A quadcopter lands on the tips of its arms. This piece protects one tip, with its motor screws.

Datum: motor axis and the arm's underside, x outward.
- The arm is 6 mm thick. Its tip has the corners (x, y, radius): (-17, 6.5, 3), (-10, 14, 12), (14, 14, 14), (13.8, -4, 6), (22.5, -11.5, 1), (10, -16, 20), (-5, -15.5, 14), (-17, -6.5, 3). Toward -x it goes on 13 mm wide.
- Four M3 button screws, heads 5.7 x 1.65 mm, enter from below on a 19 mm circle at 45°, 135°, 225° and 315°. At least two must clamp the motor straight onto the arm.
- The arm has an 8 mm hole on the axis.
- The motor and its leads lie on the arm's upper face.
- Worst landing: 1.6 kg at 1 m/s on this tip alone, or 0.8 J, on hard ground from -10 to 40 °C.
- 24,000 a year.

The guard has to take blows and stay on, so it is a shoe moulded in TPU. It stands 7 mm below the arm and wraps its edge up to the upper face, with a 1.2 mm wall and 0.1 mm of play at the underside. Toward the body it is open, so the arm can leave.

The four screws share two jobs. At 45° and 225° the bores go right through, 6.2 mm wide at the top, and those heads clamp laminate and motor with no soft layer between. At 135° and 315° a 2 mm floor remains under the arm, and the heads there hold the guard. Even these lie 3.3 mm above the sole, clear of the ground.

The outside narrows downward to 0.42 of its outline. Walls and bores have 1° of draft so that the moulding releases. Whether it takes the full 0.8 J on one tip must be tested.

The model, in CadQuery:

```python
"""Arm guard A."""

import math
import cadquery as cq

ARM_T = 6
GUARD_DEPTH = 7
M3_CLEAR = 3.2
ARM_W, MOTOR_PCD, SHAFT_HOLE = 13, 19, 8  # motor face: 4 x M3 on a 19 circle
ARM_PAD = [(-17, -ARM_W / 2, 3), (-10, -14, 12), (14, -14, 14), (13.8, 4, 6), (22.5, 11.5, 1), (10, 16, 20), (-5, 15.5, 14), (-17, ARM_W / 2, 3)]
GUARD_WALL, GUARD_PLAY, GUARD_SOLE, GUARD_FLOOR, GUARD_BORE, GUARD_MOUTH = 1.2, 0.1, 0.42, 2, 6.2, -14
MOTOR_SCREWS, GUARD_SCREWS = (cq.Workplane("XY", origin=(0, 0, z)).polarArray(MOTOR_PCD / 2, start, 360, 2) for z, start in ((0, 45), (-GUARD_FLOOR, 135)))  # the heads' seats
DRAFT = 1
SLOPE = math.tan(math.radians(DRAFT))


def outline(corners):
    """A closed wire from corners (x, y, radius)."""
    wire = cq.Wire.makePolygon([cq.Vector(x, y, 0) for x, y, r in corners], close=True)
    for x, y, r in corners:
        corner = min(wire.Vertices(), key=lambda v: (v.Center() - cq.Vector(x, y, 0)).Length)
        wire = wire.fillet2D(r, [corner])
    return wire


def pad_outline(hand, grow, z, size=1):
    """The arm's tip, grown all round, and shut toward the body."""
    wire = outline([(x, hand * y, r) for x, y, r in ARM_PAD[::hand]]).offset2D(grow)[0]
    if size != 1:
        wire = wire.scale(size)
    return wire.translate(cq.Vector(0, 0, z))


def guard_room(hand):
    """What the arm takes up in the guard, with the mouth through which it leaves."""
    room = cq.Solid.makeLoft([pad_outline(hand, GUARD_PLAY, 0), pad_outline(hand, GUARD_PLAY + (ARM_T + 1) * SLOPE, ARM_T + 1)], True)
    mouth = cq.Workplane("XY").center(GUARD_MOUTH - 10, 0).rect(20, 40).extrude(ARM_T + 1, taper=-3)
    return cq.Workplane(obj=room).union(mouth)


hand = -1

out, hem = GUARD_PLAY + GUARD_WALL, 0.8
body = cq.Solid.makeLoft([pad_outline(hand, out, -GUARD_DEPTH, GUARD_SOLE), pad_outline(hand, out, -hem), pad_outline(hand, out + ARM_T * SLOPE, ARM_T)], True)

down = cq.Vector(0, 0, -1)
shaft = cq.Solid.makeCone(SHAFT_HOLE / 2 + 0.8, SHAFT_HOLE / 2, GUARD_DEPTH - GUARD_FLOOR, cq.Vector(0, 0, 0), down)
bore = cq.Solid.makeCone(GUARD_BORE / 2, GUARD_BORE / 2 + GUARD_DEPTH * SLOPE, GUARD_DEPTH, cq.Vector(0, 0, 0), down)

result = (
    cq.Workplane(obj=body)
    .cut(guard_room(hand))
    .cut(cq.Workplane(obj=shaft))
    .cut(GUARD_SCREWS.circle(M3_CLEAR / 2).extrude(GUARD_DEPTH))
    .cut(MOTOR_SCREWS.eachpoint(lambda loc: bore.moved(loc), True))
    .cut(GUARD_SCREWS.eachpoint(lambda loc: bore.moved(loc), True))
)
```
